Please design the pivot for the section hinges of a folding wooden ladder, 4,000 a year at four to a ladder.

It joins two steel ears, each 3 thick. The first belongs to a plate that lies flat on a wooden stile. Its hole is 8.2, with a 90-degree countersink 11.6 across on the wood side, and the pivot is fixed here with nothing standing out behind. The second ear has a 10.4 hole and must turn freely through 180 degrees. It stands nominally 1.2 off the first, and needs some play beyond that, because the wooden sections vary in width.

The pull across the pivot reaches 2.1 kN. On one side of the ladder a handrail passes 12 from the stile's face, and the pivot has to go under it. The joint swings by hand, a few times a week, in a dusty loft.

The joint must be tight in one ear and loose in the other, so this is a shoulder rivet. The 10 mm shoulder stops on the first plate, and the 8 mm tail is set into the countersink, flush with the back. Setting closes the tail but cannot clamp the moving ear.

The shoulder is 4.7 long: 1.2 of gap, 3 of ear and 0.5 of play. The head is 14 across, wide enough to hold a 10.4 hole, and 3 high with a low dome. In all the rivet stands 10.7 from the wood, under the rail.

In the worst position the ear lies against the head, and its pull acts 3.2 from the plate. At the 8 mm tail that is 2,100 x 3.2 / 50 = 134 MPa. Cold-heading steel C10C bears this and is still soft enough to set. It is zinc plated.

The model, in OpenSCAD:

```openscad
// Hinge rivet, drawn as set. It is supplied with a straight 8 mm tail, about 4 long,
// which setting spreads to fill the hole and its countersink.

$fn = 96;

SHEET = 3;                          // plates and brackets
PLAY = 0.5;                         // end play of a pivot
HINGE_PLAY = 1.2;                   // between a hinge's ears: it takes up the difference in width of two sections
JOGGLE_SET = SHEET + HINGE_PLAY;
HINGE_RIVET_HEAD = 14;
HINGE_RIVET_SHOULDER = 10;
HINGE_RIVET_TAIL = 8;
HINGE_RIVET_NECK = JOGGLE_SET + PLAY;
RIVET_HEAD_H = 3;
RIVET_SINK = 1.8;

// A shoulder rivet with its shoulder on z = 0 and its head on z = neck; end is the outline of its tail.
module rivet(head, shoulder, tail, neck, end) {
    rim = [head / 2, neck + RIVET_HEAD_H / 3];
    crown = [0, neck + RIVET_HEAD_H];
    rise = crown.y - rim.y;
    radius = (pow(rim.x, 2) + pow(rise, 2)) / (2 * rise);  // of the domed head, centred on the axis
    sweep = asin(rim.x / radius);
    steps = 24;
    dome = [
        for (i = [0 : steps - 1])
            let (a = sweep * i / steps)
            [radius * sin(a), crown.y - radius * (1 - cos(a))]
    ];

    rotate_extrude()
        polygon(concat(
            dome,
            [rim, [head / 2, neck], [shoulder / 2, neck], [shoulder / 2, 0], [tail / 2, 0]],
            end,
            [[0, end[len(end) - 1].y]]
        ));
}

r = HINGE_RIVET_TAIL / 2;

rivet(
    head = HINGE_RIVET_HEAD,
    shoulder = HINGE_RIVET_SHOULDER,
    tail = HINGE_RIVET_TAIL,
    neck = HINGE_RIVET_NECK,
    end = [[r, RIVET_SINK - SHEET], [r + RIVET_SINK, -SHEET]]
);
```
